Three of these hold the two side plates of a chain hoist parallel, with their inner faces 48 mm apart, and clamp a sheet cover on the outside of each plate. Counted outward from the middle, each end passes through a 6 mm plate with a 10.5 mm hole, which it must centre, then through 2.5 mm of cover, and takes an M10 lock nut 11.4 mm high. It bears the pull of its nuts and knocks from the hook's yoke, but none of the lifting load; a guide roller of 16.5 mm radius turns 24.6 mm from the axis of one of them, the hoist lives outdoors, and 18,000 are used a year.

The piece is a spacer and a double-ended bolt in one, so its shoulders, not the tightening of the nuts, set the 48 mm between the plates.

The middle is 14 mm thick. That gives each plate a ring 1.45 mm wide to rest on, and still leaves 1.1 mm to the nearby roller. Outside the shoulders come plain pilots of 10.4 mm, which centre the plates in their 10.5 mm holes and keep the threads from bearing there. Each pilot ends 1 mm short of the plate's outer face, so the nut clamps cover and plate and never runs onto the pilot. At 89.6 mm overall, the ends stand 0.9 mm out of the nuts, and the locking part of each nut is fully engaged.

All steps are round and shrink toward the ends. At 18,000 a year that suits cold heading from 14 mm wire, with rolled threads. The boron steel forms well soft and is hardened afterwards; zinc keeps off rust.

The model, in FreeCAD:

```python
"""Stay bolt."""

import FreeCAD as App
import Part
from FreeCAD import Vector

PLATE_T = 6
INNER_Z = 24
OUTER_Z = INNER_Z + PLATE_T
STAY_D = 14
STAY_M = 10
STAY_HOLE = 10.5
STAY_END = 44.8


def both_ends(half):
    return [(r, -z) for r, z in half[::-1]] + half


PILOT_R = STAY_HOLE / 2 - 0.05
STAY_BOLT = both_ends([(STAY_D / 2, INNER_Z - 0.3), (STAY_D / 2 - 0.3, INNER_Z), (PILOT_R, INNER_Z), (PILOT_R, OUTER_Z - 1), (STAY_M / 2, OUTER_Z - 0.3),
                       (STAY_M / 2, STAY_END - 0.7), (STAY_M / 2 - 0.9, STAY_END), (0, STAY_END)])

points = [Vector(r, 0, z) for r, z in STAY_BOLT]
profile = Part.Face(Part.makePolygon(points + points[:1]))
body = profile.revolve(Vector(0, 0, 0), Vector(0, 0, 1), 360)

result = body
Part.show(result)
```
